Needed: the upper deck of a small quadcopter, which carries the battery on top and the radios underneath. Millimetres from the craft's centre, y to the rear:

- posts with M2 screws at (±9, −25) and (±9, 39.3)
- video transmitter on M2 screws at (±10, −19.4) and (±10, 0.6); its antenna socket at (4.4, −1.2) must be reachable from above with a pin
- camera plates 1.5 thick at x = ±8.75, with tabs 6 long centred at y = −33.8 and horns from y = −41.4 forward; a camera lens tilts up at the middle of the nose, ahead of y = −38
- two rubber bands 4.6 wide, at y = −4.5 and 5.8, spanning 17.4
- a receiver bracket with ribs 1.4 wide at x = ±4.4, y = 22 to 32
- battery leads rising at the tail, behind y = 38
- blades sweeping 38.1 mm radius about (±50.2, ±50.2)

The 40 g pack presses with 2.1 N in hard turns. Yearly need: 10,000.

Between the posts the plate spans 64.3 mm. The pack's 2.1 N at mid-span bends it with 34 N mm. At the waist, 15.8 mm wide and 1.5 mm thick, that is about 6 MPa, so routed phenolic laminate is enough.

The waist lets the bands sit inside the outline. Between them a lug on each side carries a rear transmitter screw and keeps the bands apart; wide shoulders carry the front pair.

All slots are 1.6 mm wide, for one 1.5 mm cutter. One ends over the antenna socket, two locate the receiver's ribs, and the camera tabs have their own.

The nose is cut back to y = −37.9 at the middle so that the lens can tilt up. A notch at the tail passes the battery leads. The rounded corners clear the blade circles by 3.0 mm at the nose and 2.3 mm at the tail.

CAD program (FreeCAD, mm):

```python
"""Top plate."""

import math

import FreeCAD as App
import Part
from FreeCAD import Vector

M2_CLEAR = 2.2
PLATE_T = 1.5
NOSE_Y, CHIN_Y = -41.3, -37.9
STANDOFF_X, STANDOFF_YS = 9, (-25, 39.3)
NOSE = [(0, CHIN_Y, 0), (4, CHIN_Y, 6), (8, NOSE_Y, 1), (10.2, NOSE_Y, 1.5)]
TAIL = [(11.4, 41.8, 2.2), (7.6, 41.8, 2), (3, 37.6, 3), (0, 37.6, 0)]
TOP_SIDE = [(13.4, -19.5, 6), (8.7, -7.5, 12), (8.3, -2.1, 1), (12.7, -2.1, 2.6), (12.7, 3.3, 2.6), (7.9, 3.3, 1), (7.9, 10, 30)]
CAMERA_WINDOW = [(0, -34.5, 0), (3.6, -34.5, 2), (5.3, -32, 2), (5.3, -28.5, 1.2), (0, -28.5, 0)]
SLOT_W, SLOT_X = 1.6, 4.4
TOP_SLOTS = [(0, -22.6, 2.6), (SLOT_X, -19, -0.4), (0, 10.8, 34), (SLOT_X, 16.6, 34)]  # x, from y, to y
TAB_X = 8.75
TAB_Y = -33.8
TAB_SLOT_L = 7
TRANSMITTER_Y = -9.4
TRANSMITTER_HOLES = 20


def both_sides(half):
    """A symmetric outline from its +x half; a corner on the middle line is kept only if it has a radius."""
    return [c for c in half if c[0] or c[2]] + [(-x, y, r) for x, y, r in reversed(half) if x]


def outline(corners):
    """The face inside corners (x, y, radius)."""
    points = [Vector(x, y, 0) for x, y, r in corners]
    arcs = []
    for i, (x, y, r) in enumerate(corners):
        p = points[i]
        back = (points[i - 1] - p).normalize()
        ahead = (points[(i + 1) % len(points)] - p).normalize()
        half_angle = back.getAngle(ahead) / 2
        setback = r / math.tan(half_angle)
        middle = p + (back + ahead).normalize() * (r / math.sin(half_angle) - r)
        arcs.append((p + back * setback, middle, p + ahead * setback))
    edges = []
    for i, (start, middle, end) in enumerate(arcs):
        edges.append(Part.LineSegment(arcs[i - 1][2], start).toShape())
        edges.append(Part.Arc(start, middle, end).toShape())
    return Part.Face(Part.Wire(edges))


def slots(rows, width):
    """Lengthwise slots (x, from y, to y), on both sides."""
    faces = []
    r = width / 2
    for x, y0, y1 in rows:
        for side in {x, -x}:
            a, b = Vector(side - r, y0 + r, 0), Vector(side + r, y0 + r, 0)
            c, d = Vector(side + r, y1 - r, 0), Vector(side - r, y1 - r, 0)
            faces.append(Part.Face(Part.Wire([
                Part.Arc(a, Vector(side, y0, 0), b).toShape(),
                Part.LineSegment(b, c).toShape(),
                Part.Arc(c, Vector(side, y1, 0), d).toShape(),
                Part.LineSegment(d, a).toShape(),
            ])))
    return faces


STANDOFFS = [(side * STANDOFF_X, y) for y in STANDOFF_YS for side in (1, -1)]
HANGERS = [(i * TRANSMITTER_HOLES / 2, TRANSMITTER_Y + j * TRANSMITTER_HOLES / 2) for j in (-1, 1) for i in (1, -1)]
TAB_SLOTS = [(TAB_X, TAB_Y - TAB_SLOT_L / 2, TAB_Y + TAB_SLOT_L / 2)]

up = Vector(0, 0, PLATE_T)
plate = outline(both_sides(NOSE + TOP_SIDE + TAIL)).extrude(up)
openings = [outline(both_sides(CAMERA_WINDOW))] + slots(TAB_SLOTS, SLOT_W) + slots(TOP_SLOTS, SLOT_W)
holes = [Part.makeCylinder(M2_CLEAR / 2, PLATE_T, Vector(x, y, 0)) for x, y in STANDOFFS + HANGERS]
plate = plate.cut([face.extrude(up) for face in openings] + holes)

result = plate
Part.show(result)
```
